The coreless motor in our helicopter servo has a plain 0.8 mm shaft, and this pinion takes its torque to the first gear. That gear is an acetal wheel with 42 teeth, module 0.2, 20° pressure angle, 1.9 mm wide, at 5.2 mm centres; the pair must reduce about 4.7:1. The wheel's teeth are shifted outward by 0.135 module, and thinned by 0.05 mm to give the pair its backlash.

Take the end of the motor's bush as zero. The wheel's teeth run from 0.15 to 2.05 mm above it. The room round the shaft is 3 mm across and ends 2.3 mm up. The motor gives 4 mN·m at stall and 49,000 rpm free, in both directions, at up to 60 °C. We build 10,000 servos a year with one pinion each. Bear in mind that the shop's hobs begin at module 0.3.

42 / 4.7 gives nine teeth. At module 0.2 they are too fine for the shop's hobs, so the teeth come ready-made on drawn pinion wire, and the lathe only faces, drills, reams and parts it. That asks for one section from end to end, with no hub. Free-cutting brass C360 suits both steps, and 4.4 N at the teeth is a light load for it.

The teeth are shifted outward by 0.4 module, which thickens the roots that so few teeth would otherwise have thin. The tips come to 2.3 mm, inside the 3 mm room.

The face is 2 mm, 0.1 more than the wheel's. It starts 0.15 above the bush and ends 0.15 below the roof.

The bore is reamed to 0.79 for a press fit. Only 0.33 mm of brass lies between bore and tooth root, so the interference stays at 0.01 and retaining compound helps to hold it.

CAD program (build123d, mm):

```python
"""Motor pinion. Its lower end lies at z = 0, which is 0.15 mm above the end of the motor's bush."""

import math
from collections import namedtuple
from build123d import *

Mesh = namedtuple("Mesh", "module pinion wheel centres backlash")
MESH_1 = Mesh(0.2, 9, 42, 5.2, 0.05)  # the backlash is cut from the wheel alone, with room for the acetal to swell when warm
PRESSURE_ANGLE = 20
PINION_SHIFT, ADDENDUM, DEDENDUM, ROOT_ROUND = 0.4, 0.9, 1.25, 0.3  # in modules
MOTOR_SHAFT_D = 0.8
MOTOR_PINION_FACE = 2
PINION_PRESS = 0.01


def polar(radius, angle):
    return radius * math.cos(angle), radius * math.sin(angle)


def involute(angle):
    return math.tan(angle) - angle


def tip_radius(module, teeth, shift):
    return module * (teeth / 2 + ADDENDUM + shift)


def involute_teeth(module, teeth, shift, backlash, phase):
    """A spur gear's outline: involute flanks, radial under the base circle, and fully rounded roots."""
    pressure = math.radians(PRESSURE_ANGLE)
    base, root, tip = module * teeth / 2 * math.cos(pressure), module * (teeth / 2 - DEDENDUM + shift), tip_radius(module, teeth, shift)
    foot = root + ROOT_ROUND * module
    at_base = (math.pi / 2 + 2 * shift * math.tan(pressure) - backlash / module) / teeth + involute(pressure)
    flank = [(r, at_base - involute(math.acos(min(base / r, 1)))) for r in (foot + (tip - foot) * k / 5 for k in range(6))]
    pitch, edges = 2 * math.pi / teeth, []
    for middle in (pitch * (k + phase) for k in range(teeth)):
        rising, falling = ([Vector(polar(r, middle + side * half)) for r, half in flank] for side in (-1, 1))
        edges += [Edge.make_spline(rising), Edge.make_three_point_arc(rising[-1], polar(tip, middle), falling[-1]), Edge.make_spline(falling),
                  Edge.make_three_point_arc(falling[0], polar(root, middle + pitch / 2), polar(foot, middle + pitch - flank[0][1]))]
    with BuildSketch() as outline:
        make_face(edges)
    return outline.sketch


def pinion_teeth(mesh):
    return involute_teeth(mesh.module, mesh.pinion, PINION_SHIFT, 0, 0.5)


with BuildPart() as pinion:
    extrude(pinion_teeth(MESH_1), MOTOR_PINION_FACE)
    Hole((MOTOR_SHAFT_D - PINION_PRESS) / 2)

result = pinion.part
```
